- Supports the working run of a 50 mm conveyor belt in a carton taping machine, beside a vertical side plate.
- Datum: the side plate's outer face, at the bed's mid-length, level with the belt's inner face.
- A plastic slide strip, 590 x 50 x 4 mm, lies between bed and belt. Its middle is 29 mm from the plate, and it is held by M4 screws 275 mm either side of mid-length.
- The plate has M6 holes at mid-length and 248 mm either side, 30 mm from the belt's inner face.
- On two of the four beds a guard is screwed on with M6 at the same 248 mm stations and the same level. Its inner face is 57.5 mm from the plate. All four beds should be alike.
- The returning run's inner face is 64 mm from the working run's; stay clear of it.
- On the two side plates whose beds take a guard, M8 screw heads stand 4.4 mm out of the outer face. They begin 47 mm from the belt's inner face; stay clear of them too.
- Load: 325 N through the belt, possibly on 200 mm of length.
- 800 a year.

A channel does all three jobs: one wall bolts to the side plate, the top carries the strip, and the other wall takes the guard. I laser-cut it from 3 mm S235 and fold it to 57.5 mm wide, 42 mm deep and 590 mm long, zinc plated.

With its top 4 mm below the belt for the strip, the walls end 18 mm short of the returning run. The plate-side wall ends 46 mm from the belt, only 1 mm short of the M8 screw heads, so it can't be made deeper. The load sits 29 mm out from the plate: 325 x 29 = 9.4 N m. Over 200 mm of a 3 mm top that is about 31 MPa. The plate-side wall reaches 16 mm past its screws, so the three M6 share a pull of about 590 N.

The outer wall has two 8.7 mm holes for self-clinching M6 nuts, because nobody can hold a nut there once the belt is on. Beds without a guard simply leave them empty.

The model, in CadQuery:

```python
"""Belt bed. Origin: middle of the edge between its web and the side plate, 4 mm below the belt's inner face; the belt runs over +z."""

import cadquery as cq

SIDES = (-1, 1)
FRAME = 3.04
BEND_R = {FRAME: 3.5}
CLEAR = {4: 4.5, 5: 5.5, 6: 6.6, 8: 9, 10: 11}
CLINCH = {5: (6.4, 8.7, 2), 6: (8.7, 11, 4)}  # self-clinching nuts: hole, body, height
SPINE_Y = 61
BELT_Y = 65
BELT_W = 50
BELT_BED_L = 590
BELT_BED_H = 42
BELT_BED_W = 57.5
BELT_BED_SCREW = 248
STRIP_SCREW = 275
BELT_BED_DROP = 26


def bent_block(y, width, height, radius):
    """A block along x, standing on the bed's lower edge, with its two upper edges rounded."""
    return (
        cq.Workplane("XY", origin=(0, y, -BELT_BED_H))
        .box(BELT_BED_L, width, height, centered=(True, False, False))
        .edges("|X and >Z")
        .fillet(radius)
    )


bed = bent_block(0, BELT_BED_W, BELT_BED_H, BEND_R[FRAME] + FRAME).cut(
    bent_block(FRAME, BELT_BED_W - 2 * FRAME, BELT_BED_H - FRAME, BEND_R[FRAME])
)

web_holes = (
    cq.Workplane("XZ")
    .pushPoints([(k * BELT_BED_SCREW, -BELT_BED_DROP) for k in (-1, 0, 1)])
    .circle(CLEAR[6] / 2)
    .extrude(-FRAME)
)
nut_holes = (
    cq.Workplane("XZ", origin=(0, BELT_BED_W, 0))
    .pushPoints([(s * BELT_BED_SCREW, -BELT_BED_DROP) for s in SIDES])
    .circle(CLINCH[5][0] / 2 if BELT_BED_SCREW is None else CLINCH[6][0] / 2)
    .extrude(FRAME)
)
strip_holes = (
    cq.Workplane("XY")
    .pushPoints([(s * STRIP_SCREW, BELT_Y + BELT_W / 2 - SPINE_Y) for s in SIDES])
    .circle(CLEAR[4] / 2)
    .extrude(-FRAME)
)

result = bed.cut(web_holes).cut(nut_holes).cut(strip_holes)
```
